- Palm rest and blade clamp of a block plane.
- Datum: blade underside at height 0; s from the cutting edge. Blade 2.3 mm thick, its bevel ending at s 4.9.
- Fixed M5 screw at s 38.5, head 8.5 mm across with its underside at 8.9. The cap must hook on and off without turning it.
- M6 × 1 clamp screw at s 70, inserted from below. Its 9 mm foot reaches height 6.3 when tight and needs 1 mm of lift to release. Under the foot a 19 mm pad lies on the blade, up to height 5.0 when tight, and lifts with the screw; the cap must clear it.
- An 18 mm hand wheel sits on that screw from height 20.5; fingers reach it from the front.
- The clamp force, up to 615 N and lasting, must press the blade just behind its bevel. Shavings pass over that front edge.
- Fits between walls 43.6 mm apart; top at most 50 mm high.
- Palm load 100 N, push 150 N.
- 20,000 a year.

A rounded grip, a stiff lever and a threaded bridge in one piece call for die casting. Aluminium A380 is used because zinc would creep under a lasting 615 N. It is painted black.

A keyhole, 10 mm opening to a 5.6 mm slot, lets the cap drop over the head and slide 10.5 mm forward. The cap then rocks about the screw, and 615 × 31.5 / 28.5 = 680 N reaches the nose. The nose starts 2.6 mm behind the bevel, is 1 mm thick at its front and slopes back so that shavings ride over it.

The hood is 2.5 mm thick. The apron, which takes the bending, is 5.3 mm, with a raised bead round the keyhole. I estimate about 90 MPa there, to be tested.

The bridge holds 10 mm of M6 thread, and its lower end at 7.5 mm leaves 1.2 mm for release. The cap is 40.8 mm wide, and draft lets it leave the die.

The part in FreeCAD (millimetres):

```python
"""Palm cap."""

import FreeCAD as App
import Part
from FreeCAD import Vector
from math import cos, radians, sin, sqrt, tan

DRAFT = 1.5
CAP_SCREW_AT = 38.5
BLADE_L = 110
BLADE_T = 2.3
DOME_AT, DOME_Z, DOME_R, CAP_W, CAP_BASE, CAP_NOSE = 65, 1, 40.5, 40.8, 4, 7.5
CAP_RIM = [(CAP_NOSE + 0.3, 3.3), (12, 6.4), (17, 8.8), (28, 11.2), (40, 13), (56, 15.5), (67, 19), (74, 24), (80, 31.5), (88, 43)]
APRON_X0, APRON_X1, APRON_W, APRON_Z, SEAT_Z, BEAD_W = 17, 55.5, 31, 8.2, 8.9, 2.5
KEY_SHIFT, KEY_D, KEY_W = 10.5, 10, 5.6
CLAMP_AT = 70
WHEEL_Z = 20.5
CAP_WALL, CAP_NOSE_L, SHELF_Z0, SHELF_Z1, NUT_D, NUT_Z = 2.5, 5, 13.5, 19, 12, 7.5
KEEL_X1, KEEL_Z, WINDOW_R, GUSSET_R = 56, 2.9, 18.5, 2
RUN_OUT_D, RUN_OUT_L = 6.8, 1.5  # room in the nut for the end of the clamp screw's thread


def rounded(corners):
    """A closed outline through corners given as (x, y, radius)."""
    points = [Vector(x, y, 0) for x, y, _ in corners]
    spans = []
    for i, (point, corner) in enumerate(zip(points, corners)):
        radius = corner[2]
        back = (points[i - 1] - point).normalize()
        ahead = (points[(i + 1) % len(points)] - point).normalize()
        half = back.getAngle(ahead) / 2
        reach = radius / tan(half)
        middle = point + (back + ahead).normalize() * (radius / sin(half) - radius)
        spans.append((point + back * reach, middle, point + ahead * reach, radius))
    edges = []
    for i, (start, middle, end, radius) in enumerate(spans):
        edges.append(Part.makeLine(spans[i - 1][2], start))
        if radius:
            edges.append(Part.Arc(start, middle, end).toShape())
    return Part.Wire(edges)


def pad(x0, x1, width, radius):
    """A rounded rectangle from x0 to x1, centred in y."""
    y = width / 2
    return rounded([(x0, -y, radius), (x1, -y, radius), (x1, y, radius), (x0, y, radius)])


def drafted(outline, z0, z1, angle, grow=0):
    """The outline raised from z0 to z1; its sides lean in by the angle, or out if that is negative."""
    low = outline(grow).translated(Vector(0, 0, z0))
    high = outline(grow - (z1 - z0) * tan(radians(angle))).translated(Vector(0, 0, z1))
    return Part.makeLoft([low, high], True, True)


def dome(wall):
    """The cap's arch, run straight to the nose and swung down to the rear."""
    turns = [radians(a) for a in range(15, 180, 15)]
    half, high, lean = CAP_W / 2 - wall, DOME_R - wall, tan(radians(DRAFT))
    arch = [(half, 0), *[(half * cos(t) * abs(cos(t)) ** -0.14, high * sin(t) ** 0.86) for t in turns], (-half, 0)]
    points = [Vector(DOME_AT, y, DOME_Z + z) for y, z in arch]
    spline = Part.BSplineCurve()
    spline.interpolate(Points=points, InitialTangent=Vector(0, -lean, 1), FinalTangent=Vector(0, -lean, -1))
    section = Part.Face(Part.Wire([spline.toShape(), Part.makeLine(points[-1], points[0])]))
    rear = section.revolve(Vector(DOME_AT, 0, DOME_Z), Vector(0, 1, 0), 90)
    return rear.fuse(section.extrude(Vector(-DOME_AT, 0, 0)))


def cap_side():
    """The cap's side view, drawn right across; its thin nose stands behind the bevel, and slopes back under the shaving."""
    rim = [Vector(x, -CAP_W, z) for x, z in CAP_RIM]
    spline = Part.BSplineCurve()
    spline.interpolate(Points=rim)
    rest = Part.makePolygon([
        rim[-1],
        Vector(BLADE_L, -CAP_W, CAP_RIM[-1][1]),
        Vector(BLADE_L, -CAP_W, 0),
        Vector(CAP_NOSE, -CAP_W, 0),
        Vector(CAP_NOSE, -CAP_W, BLADE_T),
        rim[0],
    ])
    return Part.Face(Part.Wire([spline.toShape(), *rest.Edges])).extrude(Vector(0, 2 * CAP_W, 0))


def cap_below():
    """What lies under the cap: only the nose touches the blade, and the apron is deeper than the hood."""
    heel, front, rear = CAP_NOSE + CAP_NOSE_L, -30, BLADE_L + 30
    outline = [(front, -50), (rear, -50), (rear, CAP_BASE), (CLAMP_AT + 10, CAP_BASE), (KEEL_X1, KEEL_Z), (heel + 1, KEEL_Z), (heel, BLADE_T), (front, BLADE_T)]
    points = [Vector(x, -55, z) for x, z in outline]
    return Part.Face(Part.makePolygon([*points, points[0]])).extrude(Vector(0, 110, 0))


def cap_blank():
    """The dome, cut to the side view, its rim rounded."""
    wheel = Part.Vertex(CLAMP_AT, 0, WHEEL_Z)
    blank = dome(0).common(cap_side())
    top = min(blank.Faces, key=lambda f: f.distToShape(wheel)[0])
    rim = [e for e in top.Edges if abs(e.CenterOfMass.y) > 15]
    return blank.makeFillet(0.8, rim).cut(cap_below())


def keyhole(grow):
    """A round hole and a slot, blended where they meet."""
    x0, radius, half, blend = CAP_SCREW_AT - KEY_SHIFT, KEY_D / 2 + grow, KEY_W / 2 + grow, 5 - grow
    reach, rise = radius + blend, half + blend
    run = sqrt(reach**2 - rise**2)
    x, y = x0 + run * radius / reach, rise * radius / reach
    centre = Vector(x0 + run, rise, 0)
    neck, touch = Vector(x0 + run, half, 0), Vector(x, y, 0)
    middle = centre + (neck + touch - centre * 2).normalize() * blend
    neck2, touch2, middle2 = [Vector(p.x, -p.y, 0) for p in (neck, touch, middle)]
    end, end2 = Vector(CAP_SCREW_AT, half, 0), Vector(CAP_SCREW_AT, -half, 0)
    return Part.Wire([
        Part.makeLine(end, neck),
        Part.Arc(neck, middle, touch).toShape(),
        Part.Arc(touch, Vector(x0 - radius, 0, 0), touch2).toShape(),
        Part.Arc(touch2, middle2, neck2).toShape(),
        Part.makeLine(neck2, end2),
        Part.Arc(end2, Vector(CAP_SCREW_AT + half, 0, 0), end).toShape(),
    ])


def cap_shelf(gussets=False):
    """The bridge that carries the clamp screw, from its underside upward; gussets blend its rear edges into the hood."""

    def plan(grow):
        outer, inner, reach = CAP_W / 2 - 0.5 + grow, CAP_W / 2 - CAP_WALL - 0.5 - grow, CLAMP_AT + 11 + grow
        tip = CLAMP_AT + 11 + grow * sqrt(2)
        edge = [(APRON_X1 - 3 - grow, outer, 0)]
        if gussets:
            edge += [(reach, outer, 0), (reach, inner, 0), (tip - inner, inner, GUSSET_R - grow)]
        else:
            edge += [(tip - outer, outer, 0)]
        return rounded([*[(x, -y, r) for x, y, r in edge], (tip, 0, 8 + grow), *edge[::-1]])

    return drafted(plan, SHELF_Z0, DOME_R, -2)


def cap_window(grow):
    return Part.Wire([Part.makeCircle(WINDOW_R + grow, Vector(CLAMP_AT, 0, 0))])


def cap_recesses():
    """What is open from above: the apron, with beads round its keyhole and its window, and the top of the bridge."""

    def apron(grow):
        return pad(APRON_X0 - grow, APRON_X1 + grow, APRON_W + 2 * grow, 5 + grow)

    recess = drafted(apron, APRON_Z, SHELF_Z1 + 2, -3)
    floor = min(recess.Faces, key=lambda f: f.CenterOfMass.z)
    recess = recess.makeFillet(2, floor.Edges)
    for outline in (keyhole, cap_window):
        bead = drafted(outline, APRON_Z - 1, SEAT_Z, 20, BEAD_W)
        top = max(bead.Faces, key=lambda f: f.CenterOfMass.z)
        recess = recess.cut(bead.makeFillet(0.6, top.Edges))
    below = Part.makeBox(2 * BLADE_L, 2 * CAP_W, SHELF_Z1, Vector(-BLADE_L, -CAP_W, 0))
    shelf_top = cap_shelf().translated(Vector(0.3, 0, 0)).cut(below)
    return recess.fuse(drafted(keyhole, KEEL_Z, SEAT_Z, -3)).fuse(shelf_top)


def cap_room():
    """What is open from below: the inside of the hood, round the bridge and its nut."""

    def plan(grow):
        r = WINDOW_R + grow
        a, b = Vector(CLAMP_AT, -r, 0), Vector(BLADE_L, -r, 0)
        c, d = Vector(BLADE_L, r, 0), Vector(CLAMP_AT, r, 0)
        return Part.Wire([
            Part.makeLine(a, b),
            Part.Arc(b, Vector(BLADE_L + r, 0, 0), c).toShape(),
            Part.makeLine(c, d),
            Part.Arc(d, Vector(CLAMP_AT - r, 0, 0), a).toShape(),
        ])

    nut = Part.makeCone(NUT_D / 2 - 0.4, NUT_D / 2, SHELF_Z0 - NUT_Z, Vector(CLAMP_AT, 0, NUT_Z))
    bridge = cap_shelf(gussets=True).fuse(nut)
    root = min(bridge.Edges, key=lambda e: (e.CenterOfMass - Vector(CLAMP_AT, 0, SHELF_Z0)).Length)
    bridge = bridge.makeFillet(0.8, [root])
    return drafted(plan, BLADE_T, DOME_R + 2, 2).common(dome(CAP_WALL)).cut(bridge)


def run_out():
    return Part.makeCone(RUN_OUT_D / 2, RUN_OUT_D / 2 - 0.1, RUN_OUT_L)


result = (
    cap_blank()
    .cut(cap_recesses())
    .cut(cap_room())
    .cut(Part.makeCylinder(3, SHELF_Z1 - NUT_Z, Vector(CLAMP_AT, 0, NUT_Z)))
    .cut(run_out().translated(Vector(CLAMP_AT, 0, NUT_Z)))
    .removeSplitter()
)
Part.show(result)
```
